Under the top plate of a robot's wheel leg there is a gap where the leg's side walls end. Your block fills it, takes the heads of the leg's main screws and guides the wheel's cable.

Take the steering axis and the plate's underside as datum. The plate is 8 mm thick and 60 mm wide, with a round end of 30 mm radius about the axis and a 20 mm hole on it. The leg's walls end 25 mm inboard of the axis and are 13 mm high; nothing should hang below them, because the cable loops there. Four M6 × 20 screws on a 38 mm circle at 45 degrees pass up through block and plate into a threaded flange 7 mm thick.

A plastic cable bush stands on the axis. Its body is 15.9 mm across and 13 mm long; its 19.5 mm flange, 2.5 mm thick, lies in the plate's hole and must not drop through. Above it, a pilot on the threaded flange, with a 14 mm bore, reaches 5 mm down into the same hole.

A knock on the wheel adds 1.7 kN to a screw. Dust, sun, 600 a year.

The screws clamp through this block, so it has to be solid metal. I mill it from 6061 and anodise it.

Its outline follows the plate: 60 mm wide, round at the outer end, and cut straight 24.8 mm inboard, which leaves 0.2 mm to the leg's walls. It is 13 mm high, level with them.

The screw heads sit in 11 mm counterbores, 7 mm deep, so the 6 mm heads disappear. That leaves 6 mm of metal under each head. With 8 mm of plate above, a 20 mm screw reaches 6 mm into the 7 mm flange and doesn't come out on top. The counterbores keep 5.5 mm of wall both to the middle bore and to the rim.

The middle bore is 16 mm. The bush's body slides in with 0.1 mm of play, and its 19.5 mm flange rests on the block's top, so the joint traps it without a fastener.

The model, in CadQuery:

```python
"""Leg cap. Z is the steering axis and +X points outward. Z = 0 is the block's underside; the plate's underside is at Z = 13."""

import cadquery as cq

CLEAR = {2.5: 2.9, 3: 3.4, 4: 4.5, 5: 5.5, 6: 6.6}  # clearance holes, ISO 273 medium
SEAM = 0.2
LEG_WIDTH = 60
ARM_LOW_Z = 233
ARM_TOP_Z = 246
ARM_TIP_X = -25
CAP_BACK_X = ARM_TIP_X + SEAM
CAP_HEIGHT, CAP_BORE, CAP_RECESS, CAP_RECESS_DEPTH = ARM_TOP_Z - ARM_LOW_Z, 16, 11, 7
LEG_SCREW_R = 19

cap = (
    cq.Workplane("XY")
    .moveTo(0, -LEG_WIDTH / 2)
    .threePointArc((LEG_WIDTH / 2, 0), (0, LEG_WIDTH / 2))
    .lineTo(CAP_BACK_X, LEG_WIDTH / 2)
    .lineTo(CAP_BACK_X, -LEG_WIDTH / 2)
    .close()
    .extrude(CAP_HEIGHT)
    .faces("<Z")
    .workplane(origin=(0, 0, 0))
    .hole(CAP_BORE)
    .faces("<Z")
    .workplane(origin=(0, 0, 0))
    .polarArray(LEG_SCREW_R, 45, 360, 4)
    .cboreHole(CLEAR[6], CAP_RECESS, CAP_RECESS_DEPTH)
)

result = cap
```
